The cover gives a prosthetic thumb its shape and carries the grip force from the tip to the metal frame. Measure from the thumb's pivot along the frame's axis. The frame is a 13 mm round bar that ends at 33.1 mm; a 10 mm motor continues from it to 66.9 mm, and its leads run back along the palm side. Two M1.6 threads enter the frame at 20.7 and 29.2 mm, 35° round from the back. Near the pivot a nut, a link and a fixed crank piece 8 mm wide need free room. A separate heel closes the root below a plane tilted 36° from square to the frame's axis, which it crosses 1.4 mm above the pivot; from square to the axis on which the whole thumb swings, the tilt is 27°. A soft pad that takes up to 30 N sits on the palm side of the last 12 mm. The thumb may be 20 mm wide, 27 mm deep and 95 mm long from the pivot. 150 are needed a year, and it must come off for service.

A closed, curved sleeve with a stepped bore would need a mould with cores, which 150 a year cannot pay for. Powder-printed PA12 gives it in one piece.

The cover slides on from the tip end. A 13.3 mm bore fits the frame and carries the tip's bending into it; a 10.8 mm bore clears the motor. At the motor's end the thumb has narrowed, and about 1 mm of wall is left at each side. The thumb is 18.2 mm wide at its fullest and ends about 85 mm above the pivot.

A channel 3.6 mm wide on the palm side takes the leads past the motor. Two recessed seats hold small cap screws, with about 1 and 1.5 mm of nylon under their heads. The tip is cut flat for the pad, with two undercut sockets that locate it. The lower rim stops 0.4 mm above the seam plane and has two small reliefs.

The part in CadQuery (millimetres):

```python
"""Thumb cover, drawn about the axis on which the whole thumb swings: z runs along that axis toward the tip, and y toward the thumb's back.
The pivot lies at y = 10, z = 41, and the frame's axis leans 12 degrees from z toward the back."""

import math
import cadquery as cq

CLEAR = {1.6: 1.8, 2: 2.2, 2.5: 2.7, 3: 3.2}
FRONT = (0, -1, 0)
LEFT = (-1, 0, 0)
END_PLAY = 0.05
PRINT_GAP = 0.15  # a side
PEG_D, PEG_NECK, PEG_BARB, PEG_L = 2.2, 1, 0.45, 2.1
BUSH_FLANGE = 0.3
CORE_W = 8
FORK_W = CORE_W + 2 * (BUSH_FLANGE + END_PLAY)
MOTOR_FACE = -31.6
BLOCK_END = -34.8
MOTOR_D = 10
MOTOR_L = 37
SWING_AT = (-16, -11)
SWING_TURN = 135
THUMB_SKIN = [(33, 1.5, 6.5, 10), (34.5, 5, 3, 13.3), (37, 7.4, 0.3, 16), (41, 8.7, -2.3, 18.2), (48, 9.1, -4, 19.6), (54, 9, -2, 21), (60, 8.8, 1, 23.6), (65.5, 8.6, 3.8, 26.5),
              (71, 8.2, 6, 29.6), (77, 7.7, 7.5, 31), (88, 6.9, 11.2, 30.2), (99, 6.6, 13.6, 30.8), (105, 6.5, 14.8, 31.2), (110, 6.2, 15.8, 30.3), (115.5, 5.3, 17, 28.4),
              (121, 4.3, 19.2, 27.5), (124.8, 3.1, 21, 26.7), (126, 1.4, 22.6, 25.3)]
THUMB_PIVOT = (10, 41)
THUMB_LEAN = 12
THUMB_DRIVE_SHIFT = -1.7
FRAME_D = 13
FRAME_EYE = 3.3
THUMB_SCREWS, THUMB_SCREW_TURN = [(20.7, 7.6), (29.2, 8.1)], 35  # along the thumb, radius of the head's seat
SEAM_AT, SEAM_SLOPE, SEAM_GAP = (-21.5, 41.5), 27, 0.8
THUMB_NOTCH = [(-9, 30), (0.8, 30), (0.8, 48.5), (3.2, 51), (3.2, 55), (-1, 58), (-9, 58)]
THUMB_PAD_FROM, THUMB_PAD_FACE, THUMB_PEGS = 114.5, 23, (117.5, 121.5)

SIDE = cq.Plane(origin=(0, 0, 0), xDir=FRONT, normal=LEFT)


def circle_of(radius, count, start=0):
    return [(radius * math.cos(a), radius * math.sin(a)) for a in (math.radians(start + 360 * k / count) for k in range(count))]


def in_frame(body):
    """From the thumb frame's own axes to the cover's."""
    return body.rotate((0, 0, 0), (1, 0, 0), -THUMB_LEAN).translate((0, *THUMB_PIVOT))


def from_carrier(body):
    """From the carrier's axes to the cover's."""
    return body.translate((-SWING_AT[0], -SWING_AT[1], 0)).rotate((0, 0, 0), (0, 0, 1), -SWING_TURN)


def turned(profile):
    """A solid of revolution about z from (radius, z) corners."""
    return cq.Workplane("XZ").polyline(profile).close().revolve(360, (0, 0, 0), (0, 1, 0))


def rod(d, z0, z1):
    return cq.Workplane("XY", origin=(0, 0, z0)).circle(d / 2).extrude(z1 - z0)


def even(rows, count):
    """Rows at even steps, on curves that pass through the given ones and never overshoot them."""
    steps = [math.hypot(b[0] - a[0], max(abs(v - u) for u, v in zip(a[1:4], b[1:4]))) for a, b in zip(rows, rows[1:])]
    rates = [[(v - u) / h for u, v in zip(a, b)] for a, b, h in zip(rows, rows[1:], steps)]
    slopes = [rates[0], *([2 * p * q / (p + q) if p * q > 0 else 0 for p, q in zip(a, b)] for a, b in zip(rates, rates[1:])), rates[-1]]
    out = []
    for i in range(count):
        s, k = i * sum(steps) / (count - 1), 0
        while k < len(steps) - 1 and s > steps[k]:
            s, k = s - steps[k], k + 1
        t, h = s / steps[k], steps[k]
        out.append([(1 + 2 * t) * (1 - t) ** 2 * a + t * (1 - t) ** 2 * h * p + t * t * (3 - 2 * t) * b + t * t * (t - 1) * h * q for a, b, p, q in zip(rows[k], rows[k + 1], slopes[k], slopes[k + 1])])
    return out


def section(z, w, y0, y1, widest, fullness=2.15, count=24):
    """A smooth closed outline; a fullness of 2 is an ellipse, 3 is nearer a square."""
    points = []
    for c, s in circle_of(1, count, 60):
        r = (abs(c) ** fullness + abs(s) ** fullness) ** (-1 / fullness)
        points.append(cq.Vector(w * r * c, widest + (y1 - widest if s > 0 else widest - y0) * r * s, z))
    return cq.Wire.assembleEdges([cq.Edge.makeSpline(points, periodic=True, parameters=list(range(count + 1)))])


def thumb_body():
    rows = even([(z, w, y0, y1, (y0 + y1) / 2) for z, w, y0, y1 in THUMB_SKIN], 40)
    return cq.Workplane(obj=cq.Solid.makeLoft([section(*row) for row in rows]))


def frame_cheeks(play=0.0):
    """The side view of the thumb frame's fork: two discs and the web between their tangents."""
    ra, rb, length = FRAME_EYE + play, 16 + play, 40
    v = (ra - rb) / length
    u = math.sqrt(1 - v * v)
    return (
        cq.Workplane(SIDE)
        .moveTo(-u * ra, v * ra)
        .threePointArc((0, -ra), (u * ra, v * ra))
        .lineTo(u * rb, length + v * rb)
        .threePointArc((0, length + rb), (-u * rb, length + v * rb))
        .close()
        .extrude(FRAME_D, both=True)
    )


def hollow_thumb():
    boss_end, motor_end = THUMB_DRIVE_SHIFT - BLOCK_END + 0.3, THUMB_DRIVE_SHIFT - MOTOR_FACE + MOTOR_L + 0.5
    bore = turned([(0, 1), (FRAME_D / 2 + PRINT_GAP, 1), (FRAME_D / 2 + PRINT_GAP, boss_end), (MOTOR_D / 2 + 0.4, boss_end), (MOTOR_D / 2 + 0.4, motor_end), (0, motor_end)])
    fork = rod(FRAME_D + 2 * PRINT_GAP, -5, 2).intersect(frame_cheeks(PRINT_GAP))
    # room for nut, link and the fixed crank piece
    drive = (
        cq.Workplane(SIDE)
        .polyline([(-4, 0), (-4, 24), (7.5, 24), (10.5, 17), (20, 17), (20, -12), (-7, -12), (-4, -4)])
        .close()
        .extrude(FORK_W / 2 + PRINT_GAP, both=True)
    )
    # way of the motor's leads
    leads = (
        cq.Workplane(SIDE)
        .polyline([(0, 12), (11.5, 12), (9.8, 24), (9, 28.5), (8.9, 33.5), (7.5, 40), (7.5, motor_end + 2.5), (5.5, motor_end + 5.5), (-1.5, motor_end + 5.5), (-3, motor_end + 2.5), (-3, motor_end - 1)])
        .close()
        .extrude(1.8, both=True)
    )
    notch = cq.Workplane("YZ").polyline(THUMB_NOTCH).close().extrude(12, both=True)
    thumb = thumb_body()
    for room in (bore, fork, drive, leads):
        thumb = thumb.cut(in_frame(room))
    return thumb.cut(notch)


def under_seam(lift):
    return from_carrier(
        cq.Workplane("XY")
        .box(80, 70, 30 + lift, centered=False)
        .translate((-40, -50, -30))
        .rotate((0, 0, 0), (0, 1, 0), SEAM_SLOPE)
        .translate((SEAM_AT[0], 0, SEAM_AT[1]))
    )


def pad_zone(face, start):
    """What a grip pad takes of a digit's tip: all on the palm side of y = face, from start outward."""
    return (
        cq.Workplane("YZ")
        .polyline([(face, start), (face, start + 30), (face - 12, start + 30), (face - 12, start + 1.5)])
        .close()
        .extrude(10, both=True)
    )


def pegs(face, places, more=0.0):
    """A pad's barbed pegs, or with more their sockets."""
    r, barb = PEG_D / 2 + more / 4, PEG_D / 2 + PEG_BARB + more / 2
    peg = turned([(0, -0.5), (r, -0.5), (r, PEG_NECK), (barb, PEG_NECK), (barb, PEG_NECK + 0.3), (r - 0.2, PEG_L + more), (0, PEG_L + more)])
    return [peg.rotate((0, 0, 0), (1, 0, 0), -90).translate((0, face, z)) for z in places]


cover = hollow_thumb().cut(under_seam(SEAM_GAP / 2))
cover = cover.cut(in_frame(rod(FRAME_D + 2 * PRINT_GAP + 0.1, -10, 3)))  # lead-in for the frame

# two reliefs in the rim
reliefs = (
    cq.Workplane("XZ", origin=(0, -16, 0))
    .polyline([(-29, 45.2), (-24, 46.6), (-23.4, 42)])
    .close()
    .polyline([(-16.5, 38.8), (-15.5, 40.6), (-9, 40.6), (-9, 35)])
    .close()
    .extrude(20)
)
cover = cover.cut(from_carrier(reliefs))

screw = turned([(0, -3), (CLEAR[1.6] / 2, -3), (CLEAR[1.6] / 2, 0), (1.7, 0), (1.7, 6), (0, 6)]).rotate((0, 0, 0), (1, 0, 0), -90)
for along, radius in THUMB_SCREWS:
    cover = cover.cut(in_frame(screw.translate((0, radius, along)).rotate((0, 0, 0), (0, 0, 1), THUMB_SCREW_TURN)))

cover = cover.cut(pad_zone(THUMB_PAD_FACE, THUMB_PAD_FROM))
for socket in pegs(THUMB_PAD_FACE, THUMB_PEGS, 0.2):
    cover = cover.cut(socket)

result = cover
```
